Two of these hold the main joints of each bone rongeur, 6,000 a year, and each is the axle on which a 2.28 mm thick tongue, with a 4.5 mm hole, swings inside a fork. Measured from the fork's head-side face, there is a 6.7 mm counterbore 0.6 mm deep, a 4.5 mm bore to a depth of 4.3 mm, and an M2.5 × 0.35 thread from there to the far face at 7.5 mm, with the slot for the tongue between 1.5 and 3.8 mm. The tongue pulls sideways with up to 1,500 N and must always swing freely, nothing may stand more than 1.2 mm above either face, and the axle must never loosen through years of bites and 134 °C steam, yet a workshop must be able to replace it.

If the head clamped the fork, it would pinch the tongue, so this is a shoulder screw. Its 4.48 mm journal stops on the floor of the bore, and the head stays 0.1 mm clear of its counterbore.

The journal reaches 0.5 mm into the threaded cheek, so the thread carries no shear. By levers about the other cheek, that short seat takes 1,500 × 1.6 / 2.93 = 820 N. Less the 0.15 mm chamfer, the pressure is 820 / (0.35 × 4.5) = 520 MPa, which needs a hard surface.

I turn it from 420 stainless, harden the head and journal, and grind the journal. The thread and end stay soft, because the end is peened over the far face to 3.5 mm across and 0.5 mm high. This locks the screw, and grinding it off frees the screw for replacement. A neck 2 mm across and 0.9 mm long gives the threading tool its run-out. The head has a 1 mm driver slot.

The part in FreeCAD (millimetres):

```python
"""Pivot screw."""

import math

import FreeCAD as App
import Part
from FreeCAD import Vector

THICK = 7.5
PLAY = 0.02  # of a tongue, ground to suit its slot, and of a journal in its bores
TAPPED = 3.7  # the tapped cheek is the thicker one
PIVOT = dict(head=6.5, bore=4.5, peened=3.5)
THREAD = 2.5
RELIEF_W = 0.9
RELIEF_DEPTH = 0.25
CHAMFER = 0.15
SOCKET = 0.5  # the journal reaches this far into the tapped cheek, so the thread carries no shear
HEAD_H, HEAD_SUNK, HEAD_DOME = 1.5, 0.5, 0.4
DRIVE_W, DRIVE_DEPTH = 1, 1  # screwdriver slot
END_PROUD, END_R = 0.5, 0.4  # of a peened end
FACE = THICK / 2
SHOULDER, UNDER_HEAD, HEAD_TOP = FACE - TAPPED + SOCKET, HEAD_SUNK - FACE, HEAD_SUNK - FACE - HEAD_H
THREAD_START = SHOULDER + RELIEF_W


def shoulder_screw(head, bore, peened, proud=END_PROUD):
    """About the middle plane of its joint: the journal runs through one cheek and the tongue, and seats in the tapped cheek; the end is peened."""
    journal, neck = (bore - PLAY) / 2, THREAD / 2 - RELIEF_DEPTH
    rim = Vector(head / 2, 0, HEAD_TOP + HEAD_DOME)
    dome_r = ((head / 2) ** 2 + HEAD_DOME**2) / (2 * HEAD_DOME)
    dome_mid = Vector(head / 4, 0, HEAD_TOP + dome_r - math.sqrt(dome_r**2 - (head / 4) ** 2))
    dome = Part.Arc(Vector(0, 0, HEAD_TOP), dome_mid, rim).toShape()
    outline = Part.makePolygon([
        rim,
        Vector(head / 2, 0, UNDER_HEAD),
        Vector(journal, 0, UNDER_HEAD),
        Vector(journal, 0, SHOULDER - CHAMFER),
        Vector(journal - CHAMFER, 0, SHOULDER),
        Vector(neck, 0, SHOULDER),
        Vector(neck, 0, THREAD_START),
        Vector(THREAD / 2 - CHAMFER, 0, THREAD_START),
        Vector(THREAD / 2, 0, THREAD_START + CHAMFER),
        Vector(THREAD / 2, 0, FACE),
        Vector(0, 0, FACE),
        Vector(0, 0, HEAD_TOP),
    ])
    profile = Part.Face(Part.Wire([dome, outline]))
    screw = profile.revolve(Vector(0, 0, 0), Vector(0, 0, 1), 360)

    end = Part.makeCylinder(peened / 2, proud, Vector(0, 0, FACE))
    top = max(end.Faces, key=lambda face: face.CenterOfMass.z)
    end = end.makeFillet(END_R, top.Edges)

    drive = Part.makeBox(
        DRIVE_W, 2 * head, 2 * DRIVE_DEPTH, Vector(-DRIVE_W / 2, -head, HEAD_TOP - DRIVE_DEPTH)
    )
    return screw.fuse(end).cut(drive)


result = shoulder_screw(**PIVOT)
Part.show(result)
```
